A clamped thermostat stack needs flat connection points for push-on wires. One carries the heater's current and another, the same piece, is an earth point.

- The stack's axis is the datum. The piece is threaded over a square tube, 7 mm across flats with corners clipped by 1.3 mm, and clamped between layers 10 to 11 mm in diameter with 330 N.
- The push-on fits a 6.35 x 0.8 mm tongue over a length of 8 mm. Its detent sits 4 mm from the tongue's end in a 1.7 mm hole.
- The push-on's sleeve is 9.4 mm wide and must stay at least 2 mm clear of the stack.
- Current is 0.83 A, in damp cabinet air.
- Quantity: 6,000 a year.

The push-on fixes the tongue, so the remaining choices are how it meets the stack and how far it reaches. Nickel-plated C260 brass, 0.8 mm thick, conducts well, resists damp and is stiff enough for repeated plugging. One compound die pierces and blanks it flat, which pays at 6,000 a year.

The clamped end is an 11 mm disc that takes the full stack pressure. Its 7.2 mm square eye has clipped corners and leaves 0.1 mm a side on the tube, so pulling the wire cannot swing the tab round.

The tongue ends 16 mm from the axis. The push-on covers the last 8 mm, so its sleeve stops 2.5 mm short of the stack. Corners clipped by 0.9 mm lead the push-on in.

The part in OpenSCAD (millimetres):

```openscad
// Terminal tab.

$fn = 96;

STACK_D = 11;
TUBE_CORNER = 1.3;
EYE = 7.2;
CLIP = 0.9;
// 6.35 x 0.8 quick-connect tab
TAB_W = 6.35;
TAB_T = 0.8;
TAB_HOLE = 1.7;
TAB_GRIP = 8;
TAB_L = 16;

eps = 0.01;

// The stack tube's square, with clipped corners.
module eye(width) {
    hull() {
        square([width, width - 2 * TUBE_CORNER], center = true);
        square([width - 2 * TUBE_CORNER, width], center = true);
    }
}

// A tongue from the stack's axis, with clipped corners at its tip.
module tongue(length, width) {
    hull() {
        translate([0, -width / 2])
            square([length - CLIP, width]);
        translate([0, -width / 2 + CLIP])
            square([length, width - 2 * CLIP]);
    }
}

// Blank of the tab: an eye for the stack and a tongue with clipped corners.
// Each hole is [at, d].
module leaf_flat(length, width, holes = []) {
    difference() {
        union() {
            tongue(length, width);
            circle(d = STACK_D);
        }
        eye(EYE);
        for (hole = holes)
            translate([hole[0], 0])
                circle(d = hole[1]);
    }
}

TAB_HOLES = [[TAB_L - TAB_GRIP / 2, TAB_HOLE]];

linear_extrude(height = TAB_T)
    leaf_flat(TAB_L, TAB_W, TAB_HOLES);
```
